A helicopter's tail rotor, 1,228 mm behind the mast's axis, is carried by this tube, which also houses the running belt that drives it, within a 34 mm circle. Two 10 mm wide pinch clamps with 40 mm bores hold it at 175 and 331 mm behind the mast, and it must slide 3 mm either way in them to tension the belt; at the rear a case with a 40.1 mm socket covers it from 1,180 to 1,204 mm and is pinned by two 3 mm screw tips at 1,192 mm, one from each side. The tail rotor pushes sideways with up to 33 N, every gram back here has to be balanced in the nose, and 300 tubes a year are needed.

Clamps and socket set the outside at 40 mm, so the wall is what I choose. At 0.8 mm the inside is 38.4 mm, which leaves the belt more than 2 mm all round.

The worst bending is at the rear clamp's edge: 33 N × 892 mm = 29 N m. On a section modulus of 947 mm³ that gives 31 MPa, low for 6061-T6. The tail then moves about 7 mm sideways at peak push. A 1.5 mm wall would weigh about 510 g instead of 280.

The tube is sawn from stock to 1,044 mm. It starts 160 mm behind the mast, 10 mm ahead of the front clamp, so the clamp stays full over the whole tension travel.

The only other machining is one 3.2 mm hole drilled across in a jig, 12 mm from the rear end, for the two screw tips.

The model, in build123d:

```python
"""Tail tube. Origin: the middle of its front end, 160 mm behind the mast's axis; z runs aft, x to the side."""

from build123d import *

TAIL_X = 1228
TUBE_D, TUBE_WALL, TUBE_FROM, TUBE_TO = 40, 0.8, 160, 1204
CASE_PIN = -36
X = Vector(1, 0, 0)
ON_FLOOR = (Align.CENTER, Align.CENTER, Align.MIN)


def turned(points, plane=Plane.XY, mode=Mode.ADD):
    """A revolve of (radius, height) points about the plane's normal."""
    outline = Face(Wire.make_polygon([plane.from_local_coords((r, 0, z)) for r, z in points]))
    revolve(outline, Axis(plane.origin, plane.z_dir), mode=mode)


def bore(at, way, d, depth, lead=0, point=False):
    """A hole from a face, with a lead-in chamfer, and a flat floor or a drill's point."""
    mouth = [(d / 2 + lead, 0), (d / 2, lead)] if lead else [(d / 2, 0)]
    turned([(0, 0), *mouth, (d / 2, depth), (0, depth + 0.3 * d * point)], Plane(Vector(at), z_dir=way), Mode.SUBTRACT)


with BuildPart() as tube:
    Cylinder(TUBE_D / 2, TUBE_TO - TUBE_FROM, align=ON_FLOOR)
    Hole(TUBE_D / 2 - TUBE_WALL)
    bore((-TUBE_D, 0, TAIL_X + CASE_PIN - TUBE_FROM), X, 3.2, 2 * TUBE_D)

result = tube.part
```
